- Slides lengthwise to move the contacts of three phases together, 73.5 mm each way from the middle, and insulates them from each other and from the earthed drive.
- Datum: midway between the outer phases, on the guide line. Phases at −735, −205 and 735 mm.
- Six fixed guide bushes, 10 mm diameter, at ±120 from each phase centre. Each leaves 10.8 mm between its shoulders.
- One contact carrier at each phase, held by two M6 at ±12 on the line.
- A glued rack centred at 265, with three 8 mm dowels 70 apart, 13 mm above the line.
- Load: 470 N along the bar from the rack, shared by the carriers.
- Oil at 110 °C; oven dried. Yearly need: 300.

The full voltage between phases, 72.5 kV, lies along this piece, so it is phenolic laminate with no metal between the phases. It is milled from 10 mm sheet, which leaves 0.8 mm of play between the guide shoulders.

The four inner guides run in slots 10.2 mm wide and 150 mm between end centres. That allows 75 mm each way, 1.5 mm more than the travel.

At the two outer guides the 45 mm high body stops 30 mm past the phase centre, and a tail 17.4 mm high runs on under the guide to 940 mm. At full travel it still reaches 11.5 mm past the guide's centre. A closed slot there would need a longer bar, with a web beyond 935 mm.

The weakest section, through a slot, is 34.8 × 10 = 348 mm². Even the whole 470 N gives only 1.4 MPa of direct stress. The teeth push 25.5 mm in front of the bar's mid-thickness, though, and the section modulus that way is 34.8 × 10² / 6 = 580 mm³, so bending adds up to 470 × 25.5 / 580 = 21 MPa. Together that is 22 MPa, still well below the laminate's flexural strength of about 100 MPa cold, which falls in hot oil. Carrier holes are 6.6 mm and dowel holes 8.1 mm.

The part in CadQuery (millimetres):

```python
"""Moving bar. Back face up, so that +y points down as fitted. It runs in slots on the four inner guides, and with a tail under each outer one."""

import cadquery as cq

PHASES = (-735, -205, 735)
DRIVE_X = (PHASES[1] + PHASES[2]) / 2
SIDES = (-1, 1)
CLEAR = {5: 5.5, 6: 6.6, 8: 9, 12: 13.5}  # clearance holes, ISO 273
BAR_T = 10
MOVING_H = 45
MOVING_OVER = 30
MOVING_TAIL = 205
TAIL_R = 6
GUIDE_X = 120
GUIDE_SLOT_W = 10.2
GUIDE_SLOT_L = 150
CARRIER_SCREWS = 24
GEAR_Z = 13
DOWEL_HOLE = 8.1
DOWEL_PITCH = 70
LOOPS = [(x, side) for x in PHASES for side in SIDES]
GUIDES = [x + side * GUIDE_X for x, side in LOOPS]
MOVING_L, TAILS_L = (PHASES[2] - PHASES[0] + 2 * over for over in (MOVING_OVER, MOVING_TAIL))
CARRIER_HOLES = [(x + side * CARRIER_SCREWS / 2, 0) for x in PHASES for side in SIDES]
RACK_XS = (-DOWEL_PITCH, 0, DOWEL_PITCH)
RACK_HOLES = [(DRIVE_X + x, -GEAR_Z) for x in RACK_XS]

bar = (
    cq.Workplane("XY")
    .moveTo(-MOVING_L / 2, -MOVING_H / 2)
    .lineTo(MOVING_L / 2, -MOVING_H / 2)
    .lineTo(MOVING_L / 2, GUIDE_SLOT_W / 2 - TAIL_R)
    .tangentArcPoint((TAIL_R, TAIL_R))
    .lineTo(TAILS_L / 2, GUIDE_SLOT_W / 2)
    .lineTo(TAILS_L / 2, MOVING_H / 2)
    .lineTo(-TAILS_L / 2, MOVING_H / 2)
    .lineTo(-TAILS_L / 2, GUIDE_SLOT_W / 2)
    .lineTo(-MOVING_L / 2 - TAIL_R, GUIDE_SLOT_W / 2)
    .tangentArcPoint((TAIL_R, -TAIL_R))
    .close()
    .extrude(-BAR_T)
    .pushPoints([(x, 0) for x in GUIDES[1:-1]])
    .slot2D(GUIDE_SLOT_L + GUIDE_SLOT_W, GUIDE_SLOT_W)
    .cutBlind(-BAR_T)
    .pushPoints(CARRIER_HOLES)
    .hole(CLEAR[6])
    .pushPoints(RACK_HOLES)
    .hole(DOWEL_HOLE)
)

result = bar
```
